- Last stop for the carriage of a linear slide, when a limit signal has failed. Two work together at each end of travel.
- Seat: a flat metal face at least 15 across, with an M3 thread in its middle, 9 deep.
- Screw: M3 x 10 button head, ISO 7380, its head 5.7 across and 1.65 high.
- The carriage's flat end face first touches 14 mm from the seat. Other metal parts meet 8 mm later, and must not.
- Each takes half of 66 kg at 430 mm/s, with 1050 N of motor push behind it: about 6 J.
- It should press back with no more than about 3 kN.
- 5 to 40 °C, some grease.
- 2400 a year.

About 6 J must go into less than 8 mm of travel, again and again, without breaking. A soft solid does that with no moving parts. At 2400 a year, small and all alike, it is injection moulded in TPU of 95 Shore A.

It is 16 across at the seat and 14 long. I expect it to give 6 mm at 2.7 kN, which is 43 % of its length; this is to be tested.

The screw's head must never become the stop. It sits on a 3 mm floor inside a 6.2 mm well, so its top is 4.65 mm from the seat. The carriage would have to press the bumper in by more than 9 mm to reach it.

Outside and well both taper by 2°, so the piece leaves the mould straight along its axis. The nose is rounded by 1 mm. The mould parts at the seat and feeds there, where a gate mark is harmless.

CAD program (build123d, mm):

```python
"""Bumper."""

import math
from build123d import *

EASE = 0.5  # the nose is rounded by twice this
CLEAR = {3: 3.4, 4: 4.5, 5: 5.5, 6: 6.6}
BUMPER_D, BUMPER_L, BUMPER_FLOOR, BUMPER_SINK_D, BUMPER_DRAFT = 16, 14, 3, 6.2, 2


def corners(sketch, points):
    """The sketch's vertices at these points and at their mirror images."""
    return [v for v in sketch.vertices() if any(math.dist((abs(v.X), v.Y), p) < 0.001 for p in points)]


draft = math.tan(math.radians(BUMPER_DRAFT))
nose = (BUMPER_D / 2 - BUMPER_L * draft, BUMPER_L)
with BuildPart() as bumper:
    with BuildSketch(Plane.XZ) as section:
        Polygon((CLEAR[3] / 2, 0), (BUMPER_D / 2, 0), nose, (BUMPER_SINK_D / 2 + (BUMPER_L - BUMPER_FLOOR) * draft, BUMPER_L),
                (BUMPER_SINK_D / 2, BUMPER_FLOOR), (CLEAR[3] / 2 + BUMPER_FLOOR * draft, BUMPER_FLOOR), align=None)
        fillet(corners(section, [nose]), 2 * EASE)
    revolve(axis=Axis.Z)

result = bumper.part
```
